Four floodlights on each light tower need a front frame, 2,000 a year, that holds the glass and keeps water out to IP66. From the face of the lamp housing's flange, which is 190 × 156 mm with 14 mm corners, there follow a gasket, the glass (170 × 134 × 4 mm) and a second gasket. Each gasket is 2 mm thick and has to be squeezed to 1.6 mm. The flange has 3.4 mm holes, measured from its centre, at (±90, ±45) and (±45, ±72), and M3 screws from behind reach 7 mm past its face. The light needs an opening of 160 × 124 mm at the glass and spreads about 17.5° to each side. The lamp gets hot, and works outdoors from −40 °C.

A hollow frame with eight bosses, 2,000 times a year, suits pressure die-casting, in A380. It is 14 mm deep with 3° of draft outside. The skin is 3.5 mm thick and the rim 3 mm, so the walls stay even.

A lip 4.5 mm wide runs round the window and ends 7.2 mm from the flange's face. That is the glass plus two gaskets at 1.6 mm, so when the rim meets the flange the squeeze is right, however hard the screws are pulled. The window flares at 22°, wider than the light, so it casts no shadow.

Each boss has a blind M3 thread 8 mm deep. The screws come from behind, so no hole pierces the front. The frame is powder-coated.

CAD program (CadQuery, mm):

```python
"""Bezel."""

from math import radians, tan
import cadquery as cq

PITCH = {3: 0.5, 4: 0.7, 5: 0.8, 6: 1, 8: 1.25}


def grid(xs, ys):
    return [(x, y) for x in xs for y in ys]


def both(size):
    return size, -size


LAMP_W = 190
LAMP_H = 156
LAMP_R = 14
BEZEL_T, WINDOW_W, WINDOW_H = 14, 160, 124
GLASS_T = 4
SQUEEZED = 1.6
CAST_THREAD = 8
BEZEL_SCREWS = grid(both(90), both(45)) + grid(both(45), both(72))


def holes(points, d, depth):
    return cq.Workplane("XY").pushPoints(points).circle(d / 2).extrude(depth)


def tapped(body, points, size, depth):
    """Blind threads, with the core hole two pitches deeper."""
    return body.cut(holes(points, size, depth)).cut(
        holes(points, size - PITCH[size], depth + 2 * PITCH[size])
    )


def drafted(z, w, h, r, depth, draft):
    """A rounded rectangle that narrows by the draft angle as it leaves the plane."""
    less = abs(depth) * tan(radians(draft))
    start = cq.Sketch().rect(w, h).vertices().fillet(r)
    end = cq.Sketch().rect(w - 2 * less, h - 2 * less).vertices().fillet(r - less)
    return (
        cq.Workplane("XY", origin=(0, 0, z))
        .placeSketch(start, end.moved(cq.Location(cq.Vector(0, 0, depth))))
        .loft(ruled=True)
    )


def pegs(z, points, d, length, draft=2):
    """Drafted bosses that hang down from z."""
    peg = cq.Solid.makeCone(d / 2 - length * tan(radians(draft)), d / 2, length)
    return (
        cq.Workplane("XY", origin=(0, 0, z - length))
        .pushPoints(points)
        .eachpoint(lambda loc: peg.moved(loc))
    )


LIP_Z = 2 * SQUEEZED + GLASS_T


def bezel_window():
    return drafted(LIP_Z, WINDOW_W, WINDOW_H, 4, BEZEL_T - LIP_Z, -22)


def bezel_casting():
    return (
        drafted(0, LAMP_W, LAMP_H, LAMP_R, BEZEL_T, 3)
        .faces(">Z")
        .edges()
        .fillet(5)
        .cut(drafted(0, LAMP_W - 6, LAMP_H - 6, LAMP_R - 3, BEZEL_T - 3.5, 4))
        .union(drafted(LIP_Z, WINDOW_W + 9, WINDOW_H + 9, 7, BEZEL_T - LIP_Z - 2, -4))
        .union(pegs(BEZEL_T - 3, BEZEL_SCREWS, 7.6, BEZEL_T - 3))
        .cut(bezel_window())
    )


result = tapped(bezel_casting(), BEZEL_SCREWS, 3, CAST_THREAD)
```
